Closing a brick-compatible motor from below, this cover must also clip on to toy bricks like a 2 × 3 brick. Measured from the middle of its underside, six studs (4.8 mm across, 1.8 high) enter at x = -8, 0, 8 and y = ±4. The case above meets it at z = 9.6, 40 × 16 mm outside, with a room of 21.5 × 11.7 mm to locate in. The case's ears overhang by 8 mm at each end and take studs from below, so this cover must keep within 24 × 16 mm. The motor's end cap faces down at x = -6.63, z = 3.7, with a 3 mm bush standing 0.5 mm out of it, and must be held against rattling whatever the scatter of its length. A capstan for the lead comes down to z = 4. Four 1.2 mm screws with 1.9 mm heads pass at (±10.4, ±6.4), and a flat twin lead, 2.6 × 1.3 mm, leaves at the middle of the +y side's top edge. The yearly need is 100,000.

ABS, moulded in a straight pull: the brick underside is formed from one side, the room from the other, with a 1 mm floor between them.

The recess is 20.8 × 12.8 × 2 mm, so its walls touch the outer studs. Two 6.5 mm tubes at x = ±4 back the studs from inside, and a fine rib beside each stud, 0.02 mm proud, presses it against them. The tubes' bores taper by 2°, so that their walls fill.

A ring backs the motor. It stops 0.15 mm short of the cap, and three pips on it reach 0.15 mm past the cap's face; they crush as the screws tighten and take up the scatter.

Four tabs, 0.9 mm high, locate the case above. The lead's notch is 1.3 mm deep with a 0.25 mm bead, which squeezes the wires by a fifth. Screw heads sink into 2 mm wells in the recess's corners, clear of the studs.

The part in build123d (millimetres):

```python
"""Bottom cover. Brick underside, lower walls, the motor's seat and the lead's notch."""

from math import radians, sqrt, tan
from build123d import *

PITCH = 8
STEP = 9.6
STUD_D = 4.8
RECESS_DEPTH = 2
TUBE_D = 6.5
TUBE_DRAFT = 2
RECESS_SIZE = (2 * PITCH + STUD_D, PITCH + STUD_D)
STUD_RIB_D = 0.5
STUD_RIB_H = 0.02
BODY_L = 3 * PITCH
BODY_W = 2 * PITCH
DRAFT, PLATE, CORNER_R, EDGE_R, EDGE_BREAK = 0.5, 1.2, 0.4, 0.3, 0.12
PANEL_W = 14
RIB_W = 1.1
POST_R = 1.6
RIM_NOTCH_W, LEAD_NOTCH_W = 4, 3.6
ROOM_L = 21.5
ROOM_W = 11.7
FLOOR_Z = 3
ROOT_R = 0.2
LIP_H = 0.9
LEAD_IN = 0.3
TAB_SIZE, TAB_SPAN, TAB_RIB, TAB_RIB_SPAN = (1.2, 0.9), (16.7, 10.8), (3, 1.35), (18.3, 11.1)
GRIP_W = 0.7
GRIP_H = 0.25
SCREW_SPAN = RECESS_SIZE
WELL_D = 2
WELL_DEPTH = 2.3
CLEAR_D = 1.3
BOTTOM_WAIST_Z = STEP - LEAD_IN
MESHES = [(0.2, 9, 38), (0.25, 10, 38), (0.25, 10, 38), (0.3, 10, 30)]
PINION_SHIFT = 0.35
WHEEL_SHIFT = -0.15
CENTRES = [module * ((pinion + wheel) / 2 + PINION_SHIFT + WHEEL_SHIFT) for module, pinion, wheel in MESHES]
OUTPUT_AT = Vector(PITCH / 2, 0)
LOBE_ANGLE = 171
LAY_AT = OUTPUT_AT + Vector(CENTRES[3], 0).rotate(Axis.Z, LOBE_ANGLE)
MOTOR_AT = Vector(LAY_AT.X - sqrt(CENTRES[0] ** 2 - LAY_AT.Y**2), 0)
DECK_Z = 16.9
PIN_MOUTH = 0.15
MOTOR_L = 12
MOTOR_Z = DECK_Z - PLATE
BUSH_D = 3
MOTOR_RING_D = 5.4
MOTOR_PLAY = 0.15
CRUSH_D = 0.7
PIP_CRUSH = 0.15
WIRE_D = 1.3
UP = (Align.CENTER, Align.CENTER, Align.MIN)
DOWN = (Align.CENTER, Align.CENTER, Align.MAX)


def level(z):
    return Plane.XY.offset(z)


def edges_at(part, z):
    return part.edges().filter_by(Plane.XY).filter_by_position(Axis.Z, z - 0.01, z + 0.01)


def rims_at(part, z, diameter):
    return edges_at(part, z).filter_by(GeomType.CIRCLE).filter_by(lambda edge: abs(2 * edge.radius - diameter) < 0.005)


def top_rim(part):
    return part.faces().sort_by(Axis.Z)[-1].outer_wire().edges()


def drafted(sketch, amount, taper=DRAFT, floor_r=0.0):
    """An extrusion that narrows away from its sketch; with a negative taper, a pocket that widens from its floor."""
    z = sketch.center().Z
    with BuildPart() as prism:
        extrude(sketch, amount)
        draft(prism.faces().filter_by(Plane.XY, reverse=True), level(z), taper if amount > 0 else -taper)
        if floor_r:
            fillet(edges_at(prism, z), floor_r)
    return prism.part


def screw_hole(waist_z):
    """A clearance hole, drafted both ways from the waist where its two core pins meet."""
    flare = tan(radians(1.2 * DRAFT))
    with BuildPart() as hole:
        with Locations((0, 0, waist_z)):
            Cone(CLEAR_D / 2 + flare * waist_z, CLEAR_D / 2, waist_z, align=DOWN)
            Cone(CLEAR_D / 2, CLEAR_D / 2 + flare * (STEP - waist_z), STEP - waist_z, align=UP)
    return hole.part


def rib_outline(play=0.0):
    """The four round-nosed ribs of the long sides, as two bars across the body."""
    with BuildSketch() as outline:
        with GridLocations(PITCH, 0, 2, 1):
            RectangleRounded(RIB_W, BODY_W - 2 * play, CORNER_R)
    return outline.sketch


def wall_outline(play=0.0, ribs=True):
    """The body's section: sunk panels between four corner posts and the ribs."""
    with BuildSketch() as outline:
        RectangleRounded(BODY_L - 2 * play, BODY_W - 2 * play, CORNER_R)
        Rectangle(SCREW_SPAN[0], BODY_W, mode=Mode.SUBTRACT)
        Rectangle(SCREW_SPAN[0], PANEL_W)
        with GridLocations(*SCREW_SPAN, 2, 2):
            Circle(POST_R - play)
        if ribs:
            add(rib_outline(play))
    return outline.sketch


def room_outline(inset=0.0):
    """The room inside the walls, with the screw posts in its corners."""
    with BuildSketch() as outline:
        Rectangle(ROOM_L - 2 * inset, ROOM_W - 2 * inset)
        with GridLocations(*SCREW_SPAN, 2, 2):
            Circle(POST_R + inset, mode=Mode.SUBTRACT)
        fillet(outline.vertices(), CORNER_R)
    return outline.sketch


hole = screw_hole(BOTTOM_WAIST_Z)
with BuildPart() as cover:
    with BuildSketch():
        RectangleRounded(BODY_L, BODY_W, CORNER_R)
    extrude(amount=PLATE)
    fillet(edges_at(cover, 0), EDGE_R)
    add(drafted(level(PLATE) * wall_outline(), STEP - PLATE))
    chamfer(top_rim(cover), EDGE_BREAK)
    add(drafted(level(FLOOR_Z) * room_outline(), STEP - FLOOR_Z, -DRAFT, EDGE_R), mode=Mode.SUBTRACT)

    # Underside of a 2 x 3 brick: its walls and two tubes grip six studs
    with BuildSketch():
        Rectangle(*RECESS_SIZE)
        with GridLocations(PITCH, 0, 2, 1):
            Circle(TUBE_D / 2, mode=Mode.SUBTRACT)
    extrude(amount=RECESS_DEPTH, mode=Mode.SUBTRACT)
    # The tubes' bores narrow from the mouth, so that their walls fill
    with BuildSketch():
        with GridLocations(PITCH, 0, 2, 1):
            Circle(STUD_D / 2)
    extrude(amount=RECESS_DEPTH, taper=TUBE_DRAFT, mode=Mode.SUBTRACT)
    fillet(edges_at(cover, RECESS_DEPTH), ROOT_R)
    # A rib on the wall beside each stud presses it against a tube
    rib_span = [size + STUD_RIB_D - 2 * STUD_RIB_H for size in RECESS_SIZE]
    with BuildSketch():
        with GridLocations(PITCH, rib_span[1], 3, 2):
            Circle(STUD_RIB_D / 2)
        with GridLocations(rib_span[0], PITCH, 2, 2):
            Circle(STUD_RIB_D / 2)
    extrude(amount=RECESS_DEPTH)

    # Four ribs beside the posts end in tabs that locate the middle case
    with BuildSketch(level(FLOOR_Z)):
        with GridLocations(*TAB_RIB_SPAN, 2, 2):
            RectangleRounded(*TAB_RIB, EDGE_R)
    extrude(amount=STEP - FLOOR_Z, taper=DRAFT)
    with BuildSketch(level(STEP)):
        with GridLocations(*TAB_SPAN, 2, 2):
            RectangleRounded(*TAB_SIZE, EDGE_R)
    extrude(amount=LIP_H)
    chamfer(edges_at(cover, STEP + LIP_H), PIN_MOUTH)

    # A ring backs the motor's cap; three pips on it stand into the cap, and crush as the screws are tightened
    with BuildSketch(level(FLOOR_Z)):
        with Locations(MOTOR_AT):
            Circle(MOTOR_RING_D / 2)
            Circle((BUSH_D + LEAD_IN) / 2, mode=Mode.SUBTRACT)
    extrude(amount=MOTOR_Z - MOTOR_L - MOTOR_PLAY - FLOOR_Z)
    fillet(rims_at(cover, FLOOR_Z, MOTOR_RING_D) + rims_at(cover, FLOOR_Z, BUSH_D + LEAD_IN), EDGE_R)
    with Locations((MOTOR_AT.X, MOTOR_AT.Y, MOTOR_Z - MOTOR_L + PIP_CRUSH)), PolarLocations((MOTOR_RING_D + BUSH_D + LEAD_IN) / 4, 3):
        Cone(CRUSH_D / 2, CRUSH_D / 8, MOTOR_PLAY + PIP_CRUSH, align=DOWN)

    # The lead leaves by a notch at the seam, where a bead squeezes it by a fifth, and may run down through the rim
    with Locations((0, (PANEL_W + ROOM_W) / 4, STEP)):
        Box(LEAD_NOTCH_W, 2 * PLATE, WIRE_D, align=DOWN, mode=Mode.SUBTRACT)
        with Locations((0, 0, -WIRE_D)):
            Box(LEAD_NOTCH_W, GRIP_W, GRIP_H, align=UP)
    with Locations((0, PANEL_W / 2, 0)):
        Box(RIM_NOTCH_W, 2 * PLATE, PLATE, align=UP, mode=Mode.SUBTRACT)

    # Screw wells and clearance holes
    with GridLocations(*SCREW_SPAN, 2, 2):
        Cylinder(WELL_D / 2, WELL_DEPTH, align=UP, mode=Mode.SUBTRACT)
        add(hole, mode=Mode.SUBTRACT)

result = cover.part
```
